- Seats a rubber pivot bush in each end of a trailing arm's cross tube.
- The tube is 40 x 40 x 3 mm steel, 34 mm square inside. Its end face is the datum.
- At the tube's outer end the arm, 40 mm square, is welded to one flat, with its side flush with the datum.
- The bush has a steel shell 28 mm in diameter and 30 mm long, pressed in from outside. Its inner sleeve stands 3 mm out of the shell at each end.
- A thrust washer meets the sleeve 11 mm outside the tube's end.
- Inside the tube, a loose spacer 25 mm in diameter follows the sleeve.
- Radial load: up to 4.5 kN when the wheel hits a pothole. The arm swings 9° each way.
- The joint to the tube is permanent and sees road spray.
- Make 800 a year.

A round bush has to sit in a square tube, true to its axis. A turned S355 sleeve with a flange does this and can be welded to the tube.

The spigot is 0.2 mm smaller than the tube's opening, so it slides in and centres itself. For a true 34 mm opening that makes it 33.8 mm in diameter. Stock tube is not that true: at 40 ± 0.5 mm outside and 3 ± 0.3 mm in the wall, the opening can be anything from 32.9 to 35.1 mm, and a welded tube has a seam inside. A spigot fixed at 33.8 mm could jam, or sit up to 0.65 mm off the axis. So before turning, measure each batch of tube between both pairs of flats, clear of the seam, and enter the narrowest opening as `TUBE_OPENING` in the program. The spigot follows it, from 32.7 to 34.9 mm, and keeps at least 2.35 mm of wall round the bore. File the seam flush to 36 mm deep. The spigot reaches 36 mm in, well past the inner end of the bush, which spreads the load along the tube. The 28 mm bore runs right through and clears the 25 mm spacer.

The flange is 8 mm thick. With the shell flush at its outer face, the sleeve ends at 8 + 3 = 11 mm, where the washer waits. At 48 mm in diameter it stands 4 mm proud of the tube's flats, which gives the weld a ledge. The tube's corners reach about 25.8 mm from the axis, past the flange's 24 mm, so there the weld runs from the flange's rim to the tube's end face. At the outer end the flange also laps 4 mm over the arm's side, and a weld on that ledge would keep the arm off its flat. So weld the arm on first. Along that side, bevel the end of its 5 mm wall 4 mm deep beforehand, so that the seam keeps its strength when ground flush with the tube's end. There weld the flange's rim to the arm's side.

At 4.5 kN the shell presses on its seat with 4,500 / (28 x 30) = 5.4 MPa. A 1 mm chamfer at the mouth starts the bush straight.

CAD program (CadQuery, mm):

```python
"""Bush housing."""

import cadquery as cq

TUBE_OPENING = 34  # nominal; enter the narrowest one measured in the batch of tube
BUSH_D, HOUSING_D, HOUSING_FLANGE, HOUSING_SPIGOT_D, HOUSING_SPIGOT = 28, 48, 8, TUBE_OPENING - 0.2, 36

seat, spigot, flange, end = BUSH_D / 2, HOUSING_SPIGOT_D / 2, HOUSING_D / 2, -HOUSING_SPIGOT

# A profile (radius, z), revolved about z.
result = (
    cq.Workplane("XZ")
    .polyline([
        (seat, end),
        (spigot - 0.5, end),
        (spigot, end + 0.5),
        (spigot, 0),
        (flange, 0),
        (flange, HOUSING_FLANGE),
        (seat + 1, HOUSING_FLANGE),
        (seat, HOUSING_FLANGE - 1),
    ])
    .close()
    .revolve(360, (0, 0, 0), (0, 1, 0))
)
```
